The head of a small robot is turned by hand, 45 degrees each way. It stands on a tube 49.9 mm in diameter, with a 96 mm flange that faces a flat, painted lid. The tube passes a 51 mm hole in that lid.

Design what goes between flange and lid, so that the head turns smoothly and the paint isn't scraped. The flange's height can be set to suit, but keep the gap under 2 mm so that it looks like a shadow line. The head weighs about 1 kg; allow for a child pressing on it with 150 N. No grease, please, as this is above food. 30 a year.

Two painted metal faces need something slippery between them that works dry. Acetal does, and it comes as thin sheet, so the part is a flat ring cut to shape with no tooling.

The bore is 50.5 mm, which centres the ring on the 49.9 mm tube with a little play. The outside is 70 mm. That leaves a land 9.5 mm wide on the lid, beyond its 51 mm hole, and keeps the ring out of sight under the 96 mm flange. Even 150 N spread over that land is less than 0.1 MPa, so wear is no concern.

The ring is 1 mm thick, which sets the gap at half of what is allowed.

CAD program (CadQuery, mm):

```python
"""Neck washer."""

import cadquery as cq

NECK_D = 50
NECK_WASHER = 1

d = NECK_D + 20
inside = NECK_D + 0.5
length = NECK_WASHER

result = cq.Workplane("XY").circle(d / 2).circle(inside / 2).extrude(length)
```
